On each side of a diesel engine's flywheel housing, an upright foot carries the engine down to a rubber mount. Taking the crank axis as datum, the housing's vertical pad lies 280 mm to the side, is 120 mm wide and runs from 5 mm below to 140 mm above the axis. It has four M16 threads, 36 mm either side of its middle, at heights of 22 and 115 mm. The foot stands on a sole plate 120 mm wide, whose top is 260 mm below the axis; the sole reaches from 170 to 310 mm to the side, with the mount's bolt at 240 mm. In transport the mount, 280 mm below the axis, pushes sideways with 3.2 kN either way, and with up to 7 kN upward when it pushes inward. Yearly need: 600.

Bending in transport decides this foot. When the mount pulls outward, the lever to the lower bolts is 302 mm, so the moment is 3.2 kN x 0.302 m = 966 N m. Two 17.5 mm holes leave 85 mm of the 120 mm width. With 20 mm plate the stress is 170 MPa, against a yield of 225 MPa. A 16 mm plate would reach 266 MPa.

When the mount pushes inward, the pad's lower edge is the support. The moment is 3.2 x 275 + 7 x 50 = 1,230 N m on the full width, or 154 MPa.

A flat S235 plate, 120 x 400 mm, is enough: laser-cut, with the four holes drilled, and no fold. Its outer face lies 300 mm from the axis, which leaves 10 mm of sole outside it for a weld fillet.

The part in build123d (millimetres):

```python
"""Rear foot."""

from functools import cache
from build123d import *

CLEAR = {3: 3.4, 4: 4.5, 5: 5.5, 6: 6.6, 8: 9, 10: 11, 12: 13.5, 16: 17.5}
AXIS_Z = 525
BEARER_Z = 170
MOUNT_H = 75
FOOT_Z = BEARER_Z + MOUNT_H
PAD_HOLES = [(x, z) for x in (-36, 36) for z in (22, 115)]
FOOT_T = 20
FOOT_W = 120
ADD = Mode.ADD
CUT = Mode.SUBTRACT
Y = Vector(0, 1, 0)


def block(x, y, z, mode=ADD, r=0):
    """A block between the limits x, y and z, all its edges rounded by r."""
    x, y, z = sorted(x), sorted(y), sorted(z)
    box = Solid.make_box(x[1] - x[0], y[1] - y[0], z[1] - z[0], Plane((x[0], y[0], z[0])))
    add(box.fillet(r, box.edges()) if r else box, mode=mode)


def bosses(d, places, way, length, mode=ADD):
    add([Solid.make_cylinder(d / 2, length, Plane(p, z_dir=way)) for p in places], mode=mode)


def holes(d, places, way, depth):
    bosses(d, places, way, depth, CUT)


def on_y(y, spots):
    return [(x, y, z) for x, z in spots]


@cache
def make_rear_foot():
    """Carries the flywheel housing; from its seat, at the height of the crank."""
    with BuildPart() as part:
        block((-FOOT_W / 2, FOOT_W / 2), (-FOOT_T, 0), (FOOT_Z + FOOT_T - AXIS_Z, 140))
        holes(CLEAR[16], on_y(0, PAD_HOLES), -Y, FOOT_T)
    return part.part


result = make_rear_foot()
```
